- Closes the grease room at the back of a robot's shoulder reducer, round its turning input shaft.
- Datum: shaft axis and the reducer's back face.
- Reducer: fixed rim with bore 150.1 and outside 186, with eight M4 threads on a 168 circle starting at 22.5°. Inside the bore its output turns, 3 mm below the face.
- Between rim and cap lies a gasket, 0.85 mm thick when clamped.
- Shaft: 19 mm, 400 rpm, with a standard 19 x 30 x 7 lip seal that is fitted from outside.
- A worm gearbox on the same shaft stands 14 mm behind the datum and covers the middle of the cap. Its motor flange, from 77 mm beside the axis outward, stands only 10 mm behind the datum.
- Grease must be filled and drained through M6 plugs.
- 12 a year.

There are only 14 mm between reducer and worm gearbox, and a 7 mm seal has to fit in them. The cap is therefore nearly flat: it stands 6 mm above its joint face at the rim and 8 mm over the middle. With the gasket it ends 8.85 mm behind the reducer and leaves about 5 mm free. The gearbox's motor flange comes closer, to 10 mm, and reaches over the rim and one of its screws. The rim ends at 6.85 mm, and an M4 button head, 2.2 mm high, at 9.05 mm, so 0.95 mm is left. The 4 mm head of a cap screw would hit the flange: only button heads may go in here.

The seal runs true only if its seat is centred on the shaft. A spigot of 150.06 mm enters the 150.1 bore for that. It is 3 mm long, and with the gasket under the rim it stops 0.85 mm short of the turning output. Inside the spigot the face is set back 2 mm more.

The seal's 30 mm seat opens outward, and a 24 mm throat behind it leaves a lip to press against.

All these steps are round, so the cap is turned from aluminium, then drilled. Two M6 holes on a 52 mm circle, one above and one below the shaft, fill and drain the room. With the worm gearbox about 5 mm behind them, neither a key nor a grease gun gets at their plugs. The room must therefore be filled before the reducer goes into the shoulder, and the reducer has to come out again for a change of grease.

The model, in build123d:

```python
"""Shoulder grease cap. Z = 0 is its joint face, 0.85 mm behind the reducer's back face; Z points away from the reducer."""

import math
from types import SimpleNamespace as Size
from build123d import *

def ring(pcd, count, start=0):
    """Spots on a pitch circle."""
    turns = [math.radians(start + 360 * k / count) for k in range(count)]
    return [(pcd / 2 * math.cos(a), pcd / 2 * math.sin(a)) for a in turns]


CLEAR = {4: 4.5, 5: 5.5, 6: 6.6, 8: 9, 10: 11, 12: 13.5, 20: 22}  # ISO 273 medium
SLIP, LEAD_IN = 0.04, 0.5  # play of a pilot, off the shaft; chamfer of seats and shaft ends
RV_125 = Size(od=221, flange=16, pilot=186, back=40, pcd=204, screw=8, out=150, face=35, nose=60, out_pcd=115, out_screw=12, out_n=8, seal=180, shaft=18, reach=114, cap_pcd=168, dish=2)
GREASE = Size(t=6, spigot=3, wall=4, gasket=1, gap=0.85, seal=30, seal_w=7, throat=24, screws=8, plugs=ring(52, 2, 90))  # the caps that close the reducers' backs


def outline(points, plane=Plane.XY):
    """A sketch through corners (x, y) or (x, y, radius)."""
    ends = []
    for before, corner, after in zip([points[-1], *points], points, [*points[1:], points[0]]):
        here = Vector(corner[:2])
        if len(corner) == 2:
            ends.append((here, None, here))
            continue
        u, v = (Vector(before[:2]) - here).normalized(), (Vector(after[:2]) - here).normalized()
        half, r = math.radians(u.get_angle(v)) / 2, corner[2]
        ends.append((here + u * r / math.tan(half), here + (u + v).normalized() * (r / math.sin(half) - r), here + v * r / math.tan(half)))
    with BuildSketch(plane) as sketch:
        with BuildLine():
            for (start, crown, end), (following, _, _) in zip(ends, ends[1:] + ends[:1]):
                if crown is not None:
                    ThreePointArc(start, crown, end)
                if (following - end).length > 1e-5:
                    Line(end, following)
        make_face()
    return sketch.sketch


def disc(d, z0, z1, spots=((0, 0),), plane=Plane.XY, mode=Mode.ADD):
    """Cylinders along a plane's normal."""
    with Locations(*[plane.location * Pos(x, y, (z0 + z1) / 2) for x, y in spots]):
        Cylinder(d / 2, abs(z1 - z0), mode=mode)


def holes(d, z0, z1, spots=((0, 0),), plane=Plane.XY):
    disc(d, z0, z1, spots, plane, Mode.SUBTRACT)


def turned(profile, mode=Mode.ADD):
    """Revolves corners (diameter, z) or (diameter, z, chamfer) about Z."""
    corners, points = [Vector(p[0] / 2, p[1]) for p in profile], []
    for k, (p, here) in enumerate(zip(profile, corners)):
        sides = (corners[k - 1], corners[(k + 1) % len(corners)])
        points += [here + (side - here).normalized() * p[2] for side in sides] if len(p) == 3 else [here]
    revolve(outline([(p.X, p.Y) for p in points], Plane.XZ), Axis.Z, mode=mode)


rv = RV_125

g, od, top = GREASE, rv.pilot - 2, GREASE.t + rv.dish
spigot, dish = rv.out + 0.1 - SLIP, rv.out - 2 * g.wall
with BuildPart() as part:
    turned([(g.throat, rv.dish - g.spigot), (dish, rv.dish - g.spigot), (dish, -g.spigot), (spigot, -g.spigot, LEAD_IN), (spigot, 0), (od, 0), (od, g.t, LEAD_IN),
            (rv.out, g.t), (rv.out, top, LEAD_IN), (g.seal, top, LEAD_IN), (g.seal, top - g.seal_w), (g.throat, top - g.seal_w)])
    holes(CLEAR[4], 0, g.t, ring(rv.cap_pcd, g.screws, 22.5))
    holes(6, -g.spigot, top, g.plugs)

result = part.part
```
